Ratings must stay readable on a dark grey plastic busbar housing, from above and from its right-hand end. The marking piece sits on the top face and continues onto the end. Distances are from the top face's back right corner, leaving out the rib on the end.

- The top face has edges rounded to 0.5 mm. Over the first 4 mm, and again from 39.2 mm on, a step down lies 15.2 mm from the back.
- To the left, a notch cuts into the face at 43.63 mm and a band 0.15 mm high starts at 44.1.
- The end face is 9.8 mm high. A rib stands 0.4 mm proud over its rear 4.0 mm, and a 0.05 mm mould step crosses it 2.06 mm below the top. Below the step the face leans inward by 1° and is flat up to 15.05 mm from the back.
- The surface can reach about 115 °C in a hot panel.
- It must stay on for the busbar's life without tools or fixings.
- Quantity: 100,000 a year.

Adhesive polyester film, 0.1 mm thick, bends round the edge and follows the small mould step. It is cut flat on a steel-rule die, and the tail is wiped down once the main panel is stuck.

The panel is 41.9 × 14.4 mm, about as large as the flat allows. It starts 0.6 mm from the back, beyond the rounded edge, and stops 0.2 mm short of the step. At 42.4 mm its far edge would stop only 0.03 mm short of the notch, which no placing can hold, so film would hang over the notch and could lift. At 41.9 mm it leaves 0.53 mm there. With 0.2 mm at the step and at the rib, it still has to be placed with care. Its three free corners have a 1.5 mm radius, which is harder to lift than a square corner.

Only a narrower tail crosses the end. At 10.8 mm wide it begins 4.2 mm from the back and clears the rib by 0.2 mm. It runs 8 mm down and stops 1.8 mm above the underside, so no film edge hangs free below. Its two lower corners have the same 1.5 mm radius, as square ones would lift more easily. The print is not laid out yet, and adhesion at 115 °C is still to be tested.

CAD program (build123d, mm):

```python
"""Label. Rating label; its tail wraps round the housing's end, whose top edge is the y axis.

The origin lies 0.6 mm forward of the top face's back right corner; y points to the back and z up.
"""

from math import radians, tan
from build123d import *

FORK_Z = 8.35  # middle plane of the busbar's copper forks, above the housing's underside
HEIGHT = 9.8
EDGE_R = 0.5
DRAFT, MISMATCH = 1, 0.05  # the end face's lean in degrees, and its step back below the mould's parting line
COPPER = 1.21
PARTING = FORK_Z - COPPER / 2
LABEL_L, LABEL_W, LABEL_R, FILM = 41.9, 14.4, 1.5, 0.1  # LABEL_L ends 0.53 short of the notch
LABEL_END = 1.2
TAIL_W = 10.8
TAIL_DROP = 8  # down the end face
BACK = (Align.CENTER, Align.MAX)


def lean(length, angle=DRAFT):
    return length * tan(radians(angle))


mid, cap_h = FILM / 2, HEIGHT - PARTING
with BuildPart() as label:
    with BuildSketch(Plane.XZ):
        with BuildLine():
            FilletPolyline((-LABEL_END - LABEL_L, mid), (mid, mid), (mid, -cap_h),
                           (mid - MISMATCH - lean(TAIL_DROP - cap_h), -TAIL_DROP), radius=EDGE_R + mid)
        trace(line_width=FILM)
    extrude(amount=LABEL_W, both=True)
    with BuildSketch():
        with Locations((-LABEL_END, 0)):
            RectangleRounded(LABEL_L, LABEL_W, LABEL_R, align=Align.MAX)
        with Locations((0, TAIL_W - LABEL_W)):
            Rectangle(LABEL_L, TAIL_W, align=BACK)
    extrude(amount=HEIGHT, both=True, mode=Mode.INTERSECT)
    # The tail's lower corners
    fillet(label.faces().sort_by(Axis.Z)[0].edges().filter_by(Axis.Y, reverse=True), LABEL_R)

result = label.part
```
